The inner link of a hand-swung crane runs level from a main pivot to an elbow, from which an arm hangs. Positions are from the main axis and the link's underside.

- Main spindle: upright, 125.06 mm thick, a press fit. Its 140 mm head and a 140 mm ring grip the link over 226.6 mm.
- Two doublers, 10 mm thick and 163.6 mm wide, lie inside round the spindle.
- Elbow housing: upright at 1,940 mm, 151.8 mm across, its collar against the underside.
- Two end plates, 6 mm thick, are welded on to close the link. Their outer faces lie 118 mm behind the main axis and at 2,045 mm.
- On one side of the elbow: two brake bosses, 44.8 mm across, at heights of 64.5 and 126.5 mm, and grease nipples at 25 and 166 mm.
- Bending: 14.3 kN m at the main axis, 5.8 at the elbow. Twist: up to 5.8 kN m. No yield at 1.5 times.
- Bending sag at the elbow: at most 4 mm.
- 400,000 lifts, indoors.
- 150 a year.

With the arm out sideways the link is twisted as well as bent, so I choose a closed box: S355 tube, 228.6 × 177.8 × 6.35 mm, sawn to 2,151 mm.

- **Width:** between its rounded corners the tube has 152.4 mm of flat, which just takes the housing's 152 mm hole. The webs, 165.1 mm apart, stay whole beside it but for the service holes.
- **Bending:** at the main bore, doublers included, 14.3e6 / 216,000 = 66 MPa.
- **Twist:** 5.8e6 / (2 × 38,100 × 6.35) = 12 MPa.
- **Sag:** about 2.8 mm as plain tube.

The spindle's bore is cut after welding, or heat would pull it out of line. Spot faces 141 mm across and 1 mm deep give its head and ring seats square to the bore. One web has two 45.2 mm holes for the bosses and two of 20 mm for the grease gun. A 6 mm hole underneath drains the tube.

CAD program (CadQuery, mm):

```python
"""Boom. The origin is on the main axis at the tube's mid-height, 114.3 mm above its underside."""

import cadquery as cq

IN = 25.4
ELBOW_X = 1940
BOOM_Z = 3588
LEAD_IN = 1
BOOM_W, BOOM_H = 7 * IN, 9 * IN
TUBE_WALL, END_T = IN / 4, 6
TUBE_R = 2 * TUBE_WALL
SPOT_DEPTH, SPOT_PLAY = 1, 1  # faces cut square to the bore, for a spindle's head and neck ring
BOOM_TAIL = 118
BOOM_NOSE = 105
COLLAR_D, COLLAR_DROP = 156, 37
HOUSING_HOLE = 152  # in the boom
NIPPLE_WINDOW, VENT_D, VENT_BACK = 20, 6, 40
BOSS_HOLE = 45.2  # a brake's boss passes through the far web into its seat on the housing, and is welded from outside
MAIN_NECK = 140
MAIN_HOLE = 125  # in the boom, which sits on the neck ring
ELBOW_WIDTH = 29  # ISO 355 bearing 32017 X
ELBOW_SPREAD = 231
ELBOW_SEAL_W = 12  # DIN 3760 lip seal 110 x 130 x 12
ELBOW_BOSS_PAD, ELBOW_NIPPLE_PAD = 72.5, 75
ELBOW_BRAKE_ROWS = (-31, 31)  # one above the other, with room for torch and spanner
SEAL_GAP = 4  # between outer seal and cone
NIPPLE_IN = 16
BOSS_L = 60
BOOM_MID = BOOM_Z + BOOM_H / 2
BOOM_ENDS = END_T - BOOM_TAIL, ELBOW_X + BOOM_NOSE - END_T
DRAIN_X = ELBOW_X - COLLAR_D / 2 - VENT_BACK
ELBOW_MOUTH = SEAL_GAP + ELBOW_SEAL_W + LEAD_IN
ELBOW_NIPPLES = (ELBOW_WIDTH + NIPPLE_IN, ELBOW_SPREAD - ELBOW_WIDTH - NIPPLE_IN)
ELBOW_Z = BOOM_Z - COLLAR_DROP + ELBOW_MOUTH


def box_tube(hole, neck, w, h, wall, start, end):
    """Bored and spot-faced at the origin for its spindle."""
    profile = cq.Workplane("YZ", origin=(start, 0, 0))
    outside = profile.rect(w, h).extrude(end - start).edges("|X").fillet(TUBE_R)
    inside = (
        cq.Workplane("YZ", origin=(start, 0, 0))
        .rect(w - 2 * wall, h - 2 * wall)
        .extrude(end - start)
        .edges("|X")
        .fillet(TUBE_R - wall)
    )
    bore = cq.Workplane("XY").circle(hole / 2).extrude(h, both=True)
    spots = (
        cq.Workplane("XY")
        .pushPoints([(0, 0, h / 2), (0, 0, -h / 2)])
        .cylinder(2 * SPOT_DEPTH, (neck + SPOT_PLAY) / 2)
    )
    return outside.cut(inside).cut(bore).cut(spots)


housing_hole = (
    cq.Workplane("XY", origin=(ELBOW_X, 0, 0))
    .circle(HOUSING_HOLE / 2)
    .extrude(BOOM_H, both=True)
)
boss_holes = (
    cq.Workplane("XZ", origin=(ELBOW_X, ELBOW_BOSS_PAD, ELBOW_Z - BOOM_MID))
    .pushPoints([(0, ELBOW_SPREAD / 2 + row) for row in ELBOW_BRAKE_ROWS])
    .circle(BOSS_HOLE / 2)
    .extrude(-BOSS_L)
)
nipple_windows = (
    cq.Workplane("XZ", origin=(ELBOW_X, ELBOW_NIPPLE_PAD, ELBOW_Z - BOOM_MID))
    .pushPoints([(0, at) for at in ELBOW_NIPPLES])
    .circle(NIPPLE_WINDOW / 2)
    .extrude(-BOSS_L)
)
drain = (
    cq.Workplane("XY", origin=(DRAIN_X, 0, -BOOM_H / 2))
    .circle(VENT_D / 2)
    .extrude(2 * TUBE_WALL, both=True)
)

boom = (
    box_tube(MAIN_HOLE, MAIN_NECK, BOOM_W, BOOM_H, TUBE_WALL, *BOOM_ENDS)
    .cut(housing_hole)
    .cut(boss_holes)
    .cut(nipple_windows)
    .cut(drain)
)

result = boom
```
